- Context: a lifting carriage rests on its screw's nut through two steel rollers, so that the nut can shift up to 2 mm and tilt up to 3° fore and aft without bending the screw.
- Needed: something that keeps the rollers in line and in place, yet lets them roll.
- Datum: screw axis; x across, y fore and aft.
- Rollers: 6 mm in diameter, 8 long, axes along x, centred at x ±22, y 0.
- Below them is a flat steel washer, 32 to 53 mm in diameter; above, the flat ring of a load cell. The faces are 6 mm apart.
- The nut's body, 32 mm in diameter, passes through the middle.
- Side walls of the surrounding bracket stand at x ±27.3. Its front corners have a 14 mm radius, with the front wall at y −35.5.
- The rollers carry up to 1,700 N; this part must carry none, or the load cell reads wrong.
- 60 a year.

A rigid cage would have to slide along with the rollers. When the nut shifts 2 mm they roll only 1 mm, and soft foam gives that much by itself, then pushes them back to the middle. So the cage is cut from foam sheet and stuck to the washer.

It is 4 mm thick in a 6 mm gap. The 2 mm left over keeps it out of the load path, so all the force goes through the rollers and is measured. With 5 mm foam, the 1 mm left over would be enough only up to about 2° of tilt. At the full 3° tilt, 27 mm from the rollers, at the cage's front or rear edge, the gap closes by 27 × tan 3° = 1.4 mm and would squeeze that foam by 0.4 mm. Soft foam presses back only lightly, but this part must carry nothing. At 4 mm it stays 0.6 mm clear there, and still reaches above the rollers' axes, which lie 3 mm up.

Two 8 × 6 mm windows fit the rollers closely and hold their axes along x. The outline is 54.4 mm wide, with 0.1 mm to each side wall, so the bracket keeps the cage square. Its 14 mm corners match the bracket's. The middle hole is 32 mm, the same as the nut: foam may touch there without harm.

The whole shape is one flat cut.

The part in OpenSCAD (millimetres):

```openscad
// Roller cage. Keeps the two rollers in line, and gives as they roll.

$fn = 96;

LIFT_NUT_D = 32;
LIFT_FLATS = 54;
NUT_ROLLER_D = 6;
NUT_ROLLER_L = 8;
NUT_ROLLER_X = 22;
NUT_ROLLERS = [for (side = [-1, 1]) [side * NUT_ROLLER_X, 0]];

module rounded_rectangle(size, r) {
    offset(r = r)
        square([size.x - 2 * r, size.y - 2 * r], center = true);
}

module cage() {
    linear_extrude(height = NUT_ROLLER_D - 2)  // clear of the load cell even at 3 degrees of tilt
        difference() {
            rounded_rectangle([LIFT_FLATS + 0.4, LIFT_FLATS], 14);
            circle(d = LIFT_NUT_D);
            for (p = NUT_ROLLERS)
                translate(p)
                    square([NUT_ROLLER_L, NUT_ROLLER_D], center = true);
        }
}

cage();
```
